The levelling rods and the spring cylinder of a robot arm end in eyes, each with a ball bearing on a 17 mm pin. A lock nut clamps the bearing's inner ring, but the ring lies deep in the eye, out of a hook spanner's reach. This part bridges the gap.

- Inner ring: 17 mm bore, about 24 mm across its face, which lies 5.5 mm below the eye's face.
- Circlip in front of the bearing: free opening 30 mm.
- So it is in four of the five eyes. In the fifth, at the cylinder's upper end, the nut sits on the other side: the ring lies 3 mm below the eye's face, behind a fixed lip with a 34 mm bore.
- Pin: 17 mm shank, then an M15 x 1 thread.
- Tab washer: 1 mm thick, bears on a 21 mm face, teeth 28 mm across. Nut: 25 mm across, 5 mm thick, slots on its rim.
- It carries the nut's full clamp force and must not touch the circlip or the outer ring.
- Five per arm, 750 a year.

Without a spacer, washer and nut together are 6 mm thick in a recess of 5.5, and 4.5 mm of the nut's slots stay buried. A plain ring 5 mm long lifts the washer almost to the eye's face, so the whole nut stands outside. In the cylinder's upper eye the same ring passes the lip with 5 mm to spare all round and ends 2 mm outside the face.

The outside is 24 mm: enough to back the washer's 21 mm face, no wider than the inner ring, and 3 mm clear of the circlip all round. The bore is 17.5 mm, so it slips over the pin's shank by hand.

It is turned and parted off from C45 bar, with small chamfers, and blackened. Its length sets no preload, so the faces need no grinding.

The model, in CadQuery:

```python
"""Nut spacer."""

import cadquery as cq

LEAD_IN = 0.5  # chamfer on seats, spigots and shaft ends
EYE_BEARING_BORE = 17  # 3203-2RS
NUT_GAP = 5  # a spacer brings each nut out of its eye, where a hook spanner reaches it

spacer = (
    cq.Workplane("XY")
    .circle(24 / 2)
    .circle((EYE_BEARING_BORE + 0.5) / 2)
    .extrude(NUT_GAP)
    .edges("%CIRCLE")
    .chamfer(LEAD_IN)
)

result = spacer
```
